- The underside of the arched, hollow handle by which a pool robot is lifted out, full of water.
- Datum: middle of the arch on the bar's centre line; x along the bar, y to the robot's rear, z up.
- It stands on two posts with flat oval tops, 31 x 25 mm, at x = ±74, z = -33. Each top has holes for 4.2 mm screws from below, at x = ±68 and ±80, and two 3 mm water holes at y = ±6.5.
- The upper half meets it on an arc of R250, 26 mm wide and 206 mm long. Its edge is a lip 1.2 mm thick and 1.7 mm high, and its screw bosses end at z = -18. It has two 2 mm air holes at the top of the arch.
- A 2 mm soft layer will cover the middle, but for the air holes.
- The body lies at z = -57; leave 35 mm for fingers.
- Load: 200 N at the middle, upward or rearward. The handle must not trap air.
- 20,000 a year, for sun and chlorine.

Hanging by its tail, the robot pulls the handle sideways. 200 N at 33 mm above the posts tips the feet, and over their half depth of 12.2 mm each of four screws sees 200 × 33/12.2/4 = 135 N. The feet are therefore as deep as the posts allow. Hollow bosses run from the floor of each foot to z = -18, where they butt on the upper half's. The screws then clamp solid columns and don't squeeze the shell of the handle.

The bar is 14.5 mm deep below the joint, with 2.5 mm walls. With the soft layer on, it leaves about 40 mm for fingers. A tongue 1.2 mm thick and 1.5 mm high fits behind the upper half's lip and keeps the edges in line.

Four 3 mm holes over those in the posts let water in and out, while the air passes through the upper half's two holes at the top of the arch. ASA stands the sun, and the part is injection moulded, parted along the arc.

The part in CadQuery (millimetres):

```python
"""Handle lower half."""

import math
import cadquery as cq

SIDES = (-1, 1)  # right, left
FINE_DRAFT = 0.6  # bores, bosses and running faces
WALL = 2.5
COVE = 1.3
CLEAR = {2.9: 3.2, 3.5: 3.9, 4.2: 4.6}
HANDLE_Z, HANDLE_ARC_R, HANDLE_HALF = 268, 250, 103
HANDLE_WIDTH, HANDLE_DEPTH, HANDLE_EDGE_R = 26, 29, 7
POST_X, POST_TOP = 74, 235
POST = [(184, 25, 24, 1), (211.5, 23, 22, 1), (216, 18.5, 17.5, 1), (POST_TOP, 15.5, 12.5, 0)]  # rows of z, half width, half depth, shift in y
HANDLE_BOSS_Z = -18
HANDLE_PORTS = [(sx * POST_X, sy * 6.5) for sx in SIDES for sy in SIDES]
HANDLE_PORT_D = 3
HANDLE_SCREWS = [(side * (POST_X + dx), 0) for side in SIDES for dx in (-6, 6)]


def lean(length, angle=FINE_DRAFT):
    """How far a drafted face moves in over this length."""
    return length * math.tan(math.radians(angle))


def boss(d, root, tip, at):
    """Round bosses or cores, d across at the tip and wider toward the root."""
    cone = cq.Solid.makeCone(d / 2 + lean(tip - root), d / 2, tip - root, pnt=cq.Vector(0, 0, root))
    return cq.Workplane("XY").pushPoints(at).eachpoint(lambda loc: cone.moved(loc))


def handle_core(grow=0):
    """All that lies inside the arc on which the two halves meet."""
    return cq.Workplane("XZ", origin=(0, 100, -HANDLE_ARC_R)).circle(HANDLE_ARC_R + grow).extrude(200)


def handle_bar(grow=0):
    """The arched bar, grown all round, with drafted ends."""
    w, d, end = HANDLE_WIDTH / 2 + grow, HANDLE_DEPTH / 2 + grow, HANDLE_HALF + grow
    waist = math.sqrt(HANDLE_ARC_R**2 - end**2) - HANDLE_ARC_R
    top = w - lean(d, 4)
    section = (
        cq.Sketch()
        .polygon([(w, 0), (top, d), (-top, d), (-w, 0), (-top, -d), (top, -d), (w, 0)])
        .vertices(">Y or <Y")
        .fillet(HANDLE_EDGE_R + grow)
    )
    up, down = lean(50, 3), lean(50, 24)
    ends = (
        cq.Workplane("XZ", origin=(0, 30, 0))
        .polyline([
            (end, waist), (end - up, waist + 50), (up - end, waist + 50),
            (-end, waist), (down - end, waist - 50), (end - down, waist - 50),
        ])
        .close()
        .extrude(60)
    )
    return (
        cq.Workplane("YZ")
        .placeSketch(section)
        .revolve(60, (0, -HANDLE_ARC_R), (1, -HANDLE_ARC_R))
        .rotate((0, 0, -HANDLE_ARC_R), (0, 1, -HANDLE_ARC_R), -30)
        .intersect(ends)
    )


def handle_feet(grow, floor):
    a, b = POST[-1][1] + 2.5 + grow, HANDLE_WIDTH / 2 - 0.8 + grow
    foot = (
        cq.Workplane("XY", origin=(POST_X, 0, floor))
        .ellipse(a, b)
        .workplane(offset=-12 - floor)
        .ellipse(a + 0.4, b + 0.4)
        .loft()
    )
    return foot.union(foot.translate((-2 * POST_X, 0, 0))).intersect(handle_core(-1))


def make_handle_lower():
    foot = POST_TOP - HANDLE_Z
    tongue = handle_bar(1).cut(handle_core()).cut(handle_bar(-1.3))
    room = handle_bar(-WALL).edges().filter(lambda e: abs(e.Center().x) > POST_X).fillet(COVE)
    ports = cq.Workplane("XY", origin=(0, 0, foot)).pushPoints(HANDLE_PORTS).circle(HANDLE_PORT_D / 2).extrude(WALL)
    return (
        handle_bar()
        .intersect(handle_core(1.5))
        .cut(tongue)
        .union(handle_feet(0, foot))
        .cut(room)
        .cut(handle_feet(-WALL, foot + WALL))
        .union(boss(8.4, foot + WALL, HANDLE_BOSS_Z, HANDLE_SCREWS))
        # the floors inside the feet, round the walls and the bosses
        .faces("|Z").faces("<Z[1]").edges().fillet(COVE)
        .cut(boss(CLEAR[4.2], foot, HANDLE_BOSS_Z, HANDLE_SCREWS))
        .cut(ports)
    )


result = make_handle_lower()
```
